- Plug for the closed end of a pneumatic bore, put in last, after the piston has been reached through that end.
- Depths from the retaining circlip's inner face: 28 mm mouth to 0.8, a 20° ramp, then a 27 mm seat from 2.2 to 11.6.
- A 6 mm air passage opens into the seat, centred at 7.6.
- The piston can come as near as 10.9.
- An O-ring 24 x 1.5 has to seal on the seat, ahead of the passage.
- 10 bar presses it outward with 573 N.
- Each product takes two, so 3,000 a year.

Nothing passes through this end, so a plain turned disc is enough. The O-ring has to fit between the ramp's end at 2.2 and the passage's edge at 4.6. Its groove runs from 2.5 to 4.5, with a 24.7 mm root that squeezes the 1.5 mm cord to 1.15.

A lip behind the groove brings the disc to 5.5 mm, half of the room before the piston. As a plate held at its edge under 10 bar, it sees about 1.24 x 1 x (13.5 / 5.5)² = 7.5 MPa, so 6061-T6 is ample.

The body is 26.95 mm across. A 27.8 mm rim, 1 mm long, bears on the circlip, and the ramp keeps the cap from being pushed in too far. It is anodised.

The part in FreeCAD (millimetres):

```python
"""Rear cap."""

import math
import FreeCAD as App
import Part
from FreeCAD import Vector

RAMP = math.radians(20)  # lead-in wherever a seal is squeezed into a bore
MOUTH_D = 28
SEAT_D = 27
CAP_D, CAP_LEAD = SEAT_D - 0.05, 0.3
RIM_D, RIM_L, CAP_BODY_L = MOUTH_D - 0.2, 1, 5.5  # the rim stops on the first ramp
ORING_ROOT, ORING_GROOVE, ORING_AT = 24.7, 2, 2.5  # it stops short of the cross passages


def ramp_length(wide, narrow):
    return (wide - narrow) / 2 / math.tan(RAMP)


def half_section(points):
    """The half section of a round piece about z, through (diameter, z) points."""
    corners = [Vector(d / 2, 0, z) for d, z in points]
    return Part.Face(Part.makePolygon(corners + corners[:1]))


def ring(outer, inner, z, width):
    """The half section of a plain ring or groove."""
    return half_section([(inner, z), (outer, z), (outer, z + width), (inner, z + width)])


def cap_outline():
    """(diameter, z) of the cap's outside, from the outer face: rim, cone and body."""
    return [(RIM_D - 2 * CAP_LEAD, 0), (RIM_D, CAP_LEAD), (RIM_D, RIM_L), (CAP_D, RIM_L + ramp_length(RIM_D, CAP_D)),
            (CAP_D, CAP_BODY_L - CAP_LEAD), (CAP_D - 2 * CAP_LEAD, CAP_BODY_L)]


cap = half_section([(0, 0), *cap_outline(), (0, CAP_BODY_L)]).revolve(Vector(0, 0, 0), Vector(0, 0, 1), 360)
groove = ring(MOUTH_D, ORING_ROOT, ORING_AT, ORING_GROOVE).revolve(Vector(0, 0, 0), Vector(0, 0, 1), 360)
cap = cap.cut(groove)

result = cap
Part.show(result)
```
